- Catches rain that gets through the seam between a robot's domed roof skin and its rear hatch, leads it to two drains, and props the hatch's front edge.
- Datum: ground (z), centre line (x), robot's middle (y, forward).
- Hatch outline: x = ±125 back from y = -268, tapering to ±93 at y = -190, where it runs straight across; corners 30 and 8.
- The hatch's wall, 3 mm thick inside this outline, hangs down to z = 366.
- Skin: 3 mm thick, its underside at about z = 372 at y = -264 and 383 at y = -190, on the centre line. The piece stays on it.
- Drain hoses, 8 mm outside, at x = ±106, y = -256.
- Neighbouring covers reach under the skin behind y = -258, beyond x = ±127.
- Cables run below, up to z = 352.
- Outdoors; 80 a year.

The piece is a gutter that follows the hatch's outline on three sides. The hatch's wall hangs in it: the channel reaches from 2 mm outside the outline to 7 inside, its floor is at 358 and its inner lip at 370. The wall's edge at 366 is thus 4 mm below the lip, and water running off it drips into the channel.

At the middle of the front run a block 20 mm wide rises to 366, and the hatch rests on it. It also parts the gutter into two halves, each with its own drain. At the rear ends the channel widens into small sumps, closed by dams 2 mm thick. Their holes are 7.8 mm, so the 8 mm hoses grip.

Outside the channel a solid rim 8 mm wide rises to the skin's underside and follows it, 0.1 mm away for glue. This double-curved face, joined to a narrow channel, is why I print it, in ASA for the weather. The underside at 354 clears the cables.

The model, in FreeCAD:

```python
"""Hatch rest. Bonded under the shell along the whole seam: a gutter with two drains, in which the hatch's wall stands on a pad."""

import math
import FreeCAD as App
import Part
from FreeCAD import Vector

SIDES = (-1, 1)


def both(half):
    """A whole outline from its right half."""
    return [*half, *[(-p[0], *p[1:]) for p in half[::-1] if p[0]]]


def border(corners):
    """A closed wire through corners (x, y) or (x, y, radius)."""
    runs = []
    for before, here, after in zip(corners[-1:] + corners[:-1], corners, corners[1:] + corners[:1]):
        p, r = Vector(*here[:2]), here[2] if len(here) > 2 else 0
        a, b = (Vector(*before[:2]) - p).normalize(), (Vector(*after[:2]) - p).normalize()
        half = math.acos(max(-1, min(1, a.dot(b)))) / 2
        runs.append([p + a * (r / math.tan(half)), p + (a + b).normalize() * (r / math.sin(half) - r), p + b * (r / math.tan(half))] if r else [p])
    edges = []
    for run, following in zip(runs, runs[1:] + runs[:1]):
        if len(run) > 1:
            edges.append(Part.Arc(*run).toShape())
        if (following[0] - run[-1]).Length > 1e-6:
            edges.append(Part.LineSegment(run[-1], following[0]).toShape())
    return Part.Wire(edges)


def inset(corners, wall):
    """The same outline a wall's thickness further in."""
    way = math.copysign(1, sum(a[0] * b[1] - b[0] * a[1] for a, b in zip(corners, corners[1:] + corners[:1])))
    out = []
    for before, here, after in zip(corners[-1:] + corners[:-1], corners, corners[1:] + corners[:1]):
        p = Vector(*here[:2])
        a, b = (p - Vector(*before[:2])).normalize(), (Vector(*after[:2]) - p).normalize()
        n, m = Vector(-a.y, a.x, 0) * way, Vector(-b.y, b.x, 0) * way
        q, r = p + (n + m) * (wall / (1 + n.dot(m))), here[2] if len(here) > 2 else 0
        out.append((q.x, q.y, r and max(r - wall * math.copysign(1, a.cross(b).z * way), 0.5)))
    return out


def across(y):
    """The placement that stands an outline up in the plane of x and z at y."""
    return App.Placement(Vector(0, y, 0), App.Rotation(Vector(1, 0, 0), 90))


def prism(corners, z0, z1):
    face = Part.Face(border(corners))
    return face.translated(Vector(0, 0, z0)).extrude(Vector(0, 0, z1 - z0))


def block(x0, x1, y0, y1, z0, z1):
    return Part.makeBox(x1 - x0, y1 - y0, z1 - z0, Vector(x0, y0, z0))


SHELL_WALL, SHELL_HALF, SKIRT_Z = 3, 259, 260
SHELL_ROWS = [(-264, 254, 347, 238, 365, 377), (-200, 248, 365, 231, 377, 386), (-130, 242, 378, 224, 388, 392), (-50, 240, 381, 217, 394, 396),
              (40, 242, 375, 207, 393, 395), (130, 246, 363, 200, 385, 387), (210, 250, 348, 208, 371, 373), (280, 252, 329, 228, 347, 349)]
CREASE_R, SHOULDER_R, CROWN_R = 10, 24, 1500
SHELL_ENDS = {-1: SHELL_ROWS[0], 1: SHELL_ROWS[-1]}
CENTRE_HALF = 125
LIP_L = 6
HATCH_PLAN = [(CENTRE_HALF, -340), (CENTRE_HALF, -268, 30), (93, -190, 8)]
HATCH_BROW_Z = 366  # the lower edge of its front wall, which hangs in a gutter
GUTTER_Z, GUTTER_FLOOR, GUTTER_LIP, GUTTER_END, GUTTER_WALL = 354, 358, 370, -263, 2
GUTTER_BOND, GUTTER_OUT, GUTTER_IN = 10, 2, 7  # from the hatch's outline
DRAINS = [(s * 106, -256) for s in SIDES]
DRAIN_D = 8
SILL_GAP = 0.1


def shell_section(row, wall=0, drop=0):
    _, crease_x, crease_z, shoulder_x, shoulder_z, crown = row
    low = SKIRT_Z - 30
    foot = SHELL_HALF + (SHELL_HALF - crease_x) * (SKIRT_Z - low) / (crease_z - SKIRT_Z)
    return inset(both([(foot, low), (crease_x, crease_z - drop, CREASE_R), (shoulder_x, shoulder_z - drop, SHOULDER_R), (0, crown - drop, CROWN_R)]), wall)


def shell_body(wall=0):
    """The skin of the body, or the room a wall's thickness inside it."""
    sections = []
    for k, row in enumerate(SHELL_ROWS):
        a, b = SHELL_ROWS[max(k - 1, 0)], SHELL_ROWS[min(k + 1, len(SHELL_ROWS) - 1)]
        drop = wall * (math.hypot(1, (b[5] - a[5]) / (b[0] - a[0])) - 1)
        section = border(shell_section(row, wall, drop))
        section.Placement = across(row[0])
        sections.append(section)
    return Part.makeLoft(sections, True, False, False, 8)


def hatch_prism(inward, z):
    return prism(inset(both(HATCH_PLAN), inward), z, z + 60)


front, dam = HATCH_PLAN[-1][1], GUTTER_END + GUTTER_WALL
sumps = [(*sorted((x - math.copysign(5, x), x + math.copysign(13, x))), dam, y + 5) for x, y in DRAINS]

channel = hatch_prism(-GUTTER_OUT, GUTTER_FLOOR)
channel = channel.cut(hatch_prism(GUTTER_IN, GUTTER_FLOOR))
channel = channel.cut(block(-200, 200, -400, dam, 0, HATCH_BROW_Z - 1))
channel = channel.cut(block(-10, 10, front - 10, front + 10, 0, HATCH_BROW_Z))
channel = channel.multiFuse([block(*sump, GUTTER_FLOOR, GUTTER_LIP) for sump in sumps]).removeSplitter()

rest = hatch_prism(-GUTTER_BOND, GUTTER_Z)
rest = rest.cut(hatch_prism(-GUTTER_OUT, GUTTER_LIP))
rest = rest.cut(hatch_prism(GUTTER_IN + GUTTER_WALL, GUTTER_Z))
rest = rest.multiFuse([
    block(x0 - GUTTER_WALL, x1 + GUTTER_WALL, y0 - GUTTER_WALL, y1 + GUTTER_WALL, GUTTER_Z, GUTTER_LIP)
    for x0, x1, y0, y1 in sumps
]).removeSplitter()
lips = SHELL_ENDS[-1][0] + LIP_L + 1
rest = rest.common(prism(both([(CENTRE_HALF + 1.5, GUTTER_END), (CENTRE_HALF + 1.5, lips), (200, lips), (200, 0)]), 0, 500))
rest = rest.cut(channel).removeSplitter()
rest = rest.common(shell_body(SHELL_WALL + SILL_GAP))
for x, y in DRAINS:
    rest = rest.cut(Part.makeCylinder((DRAIN_D - 0.2) / 2, GUTTER_FLOOR - GUTTER_Z, Vector(x, y, GUTTER_Z)))

result = rest
Part.show(result)
```
